- Fixed internal gear of a planetary hip drive. It also clamps the output bearing and carries the motor's stator.
- Datum: the mounting plate's face, on the drive axis; heights go up from it.
- Output bearing: outer ring 41 mm across, standing 3.0 mm out of the plate, with a 0.2 mm shim on top. It must be nipped by 0.02 mm.
- Planets: three, 34 teeth, module 0.5, 20°, centres on an 11 mm radius, from 5.0 to 13.0 mm.
- A rotating cap, 40.7 mm across, runs from 13.5 to 15.5 mm. The gap round it must hold grease back.
- Stator: bore 45.04 mm, from 6.5 to 18.5 mm. Outside 24.4 mm radius its windings reach down to 4.3 mm.
- Loads: the motor peaks at 1.75 N m and the gears put 15.2 N m on the ring, reversing at each step.
- Two per product, 600 a year.

The planets fix the tooth count: 34 + 2 × 11 / 0.5 = 78. Each mesh carries 15,200 / (3 × 19.5) = 260 N. I use 42CrMo4, turned and broached.

The tooth roots lie on 40.25 mm, inside the 41 mm bores at both ends, so a broach runs straight through. The lower bore locates on the bearing's outer ring and is 3.18 mm deep, which gives the 0.02 mm nip over the shim. The upper bore leaves 0.15 mm round the cap as a gap seal.

Outside, a 45 mm seat takes the bonded stator, and a 46.4 mm shoulder sets its height. This leaves 2.4 mm of steel behind the tooth roots.

The flange is 56 mm across and 4 mm thick, 0.3 mm under the windings. Six M3 threads on a 25 mm radius carry the whole reaction, 16,900 / (6 × 25) = 113 N each. Scallops take away the metal between them.

The part in FreeCAD (millimetres):

```python
"""Ring gear. The mounting plate's face, from which the brief's heights go up, lies at z = 12.5 (PLATE_TOP)."""

from math import acos, cos, degrees, pi, radians, sin, tan

import FreeCAD as App
import Part
from FreeCAD import Vector

MODULE, PRESSURE, BACKLASH = 0.5, 20, 0.03
RING_TEETH = 78
PLATE_Z = 8.5
PLATE_T = 4
PLATE_TOP = PLATE_Z + PLATE_T
OUT_OD = 41
OUT_W = 5
OUT_Z = 10.5
SHIM_T = 0.2
NIP = 0.02
OUT_TOP = OUT_Z + OUT_W + SHIM_T - NIP
RING_OD, RING_FLANGE, RING_FLANGE_TOP, RING_TOP, RING_SCREW_R = 45, 56, 16.5, 28, 25
RING_SCREW_ANGLES, RING_SCALLOP, RING_SCALLOP_D = range(30, 390, 60), 26, 10  # scallops between the screws: degrees, width
GEAR_TOP = 26
STACK_Z = 19


def polar(r, angle, centre=Vector(0, 0, 0)):
    return centre + Vector(r * cos(radians(angle)), r * sin(radians(angle)), 0)


def circle_of(r, angles):
    return [polar(r, a) for a in angles]


def arc_edge(points):
    return Part.Arc(*points).toShape()


def spline_edge(points):
    curve = Part.BSplineCurve()
    curve.interpolate(points)
    return curve.toShape()


def gear_outline(teeth, root, tip, thickness):
    """Involute teeth, the first on +x; thickness is taken on the pitch circle."""
    pitch = MODULE * teeth / 2
    base = pitch * cos(radians(PRESSURE))
    involute = lambda r: tan(acos(base / r)) - acos(base / r)
    half = lambda r: degrees(thickness / 2 / pitch + involute(pitch) - involute(r))
    radii = [root + (tip - root) * f for f in (0, 0.15, 0.4, 0.7, 1)]
    edges = []
    for k in range(teeth):
        a, step = 360 * k / teeth, 360 / teeth
        edges.append(spline_edge([polar(r, a - half(r)) for r in radii]))
        edges.append(arc_edge(circle_of(tip, (a - half(tip), a, a + half(tip)))))
        edges.append(spline_edge([polar(r, a + half(r)) for r in reversed(radii)]))
        edges.append(arc_edge(circle_of(root, (a + half(root), a + step / 2, a + step - half(root)))))
    return Part.Face(Part.Wire(edges))


def tooth_thickness():
    return MODULE * pi / 2 - BACKLASH


def raise_face(face, z0, z1):
    return face.translated(Vector(0, 0, z0)).extrude(Vector(0, 0, z1 - z0))


def turn_profile(profile):
    """profile: (radius, z) corners of the half section."""
    points = [Vector(r, 0, z) for r, z in profile]
    face = Part.Face(Part.makePolygon(points + points[:1]))
    return face.revolve(Vector(0, 0, 0), Vector(0, 0, 1), 360)


def rods(spots, d, z0, z1):
    return [Part.makeCylinder(d / 2, z1 - z0, spot + Vector(0, 0, z0)) for spot in spots]


def slot_arc(r, angle, sweep, width):
    """Slot along an arc about the origin, with round ends."""
    a0, a1 = angle - sweep / 2, angle + sweep / 2
    inner, outer = r - width / 2, r + width / 2
    return Part.Face(Part.Wire([
        arc_edge(circle_of(inner, (a0, angle, a1))),
        arc_edge([polar(inner, a1), polar(width / 2, a1 + 90, polar(r, a1)), polar(outer, a1)]),
        arc_edge(circle_of(outer, (a1, angle, a0))),
        arc_edge([polar(outer, a0), polar(width / 2, a0 - 90, polar(r, a0)), polar(inner, a0)]),
    ]))


RING_TIP = MODULE * (RING_TEETH / 2 - 1)
RING_GEAR = [
    (OUT_OD / 2 + 0.3, PLATE_TOP), (RING_FLANGE / 2, PLATE_TOP), (RING_FLANGE / 2, RING_FLANGE_TOP), (RING_OD / 2 + 0.7, RING_FLANGE_TOP), (RING_OD / 2 + 0.7, STACK_Z), (RING_OD / 2, STACK_Z),
    (RING_OD / 2, RING_TOP - 0.5), (RING_OD / 2 - 0.5, RING_TOP), (OUT_OD / 2, RING_TOP), (OUT_OD / 2, GEAR_TOP - 0.3), (RING_TIP, GEAR_TOP - 0.3), (RING_TIP, OUT_TOP), (OUT_OD / 2, OUT_TOP), (OUT_OD / 2, PLATE_TOP + 0.3),
]
RING_SCALLOP_R = (RING_OD + RING_SCALLOP_D) / 2 + 0.8
RING_SCALLOPS = [slot_arc(RING_SCALLOP_R, a + 30, RING_SCALLOP, RING_SCALLOP_D) for a in RING_SCREW_ANGLES]


def ring_gaps():
    return gear_outline(RING_TEETH, RING_TIP - 0.1, MODULE * (RING_TEETH / 2 + 1.25), tooth_thickness() + 2 * BACKLASH)


part = turn_profile(RING_GEAR)
part = part.cut(raise_face(ring_gaps(), OUT_TOP, GEAR_TOP))
part = part.cut(rods(circle_of(RING_SCREW_R, RING_SCREW_ANGLES), 3, PLATE_TOP, RING_FLANGE_TOP))
part = part.cut([raise_face(slot, PLATE_TOP, RING_FLANGE_TOP) for slot in RING_SCALLOPS])

result = part
Part.show(result)
```
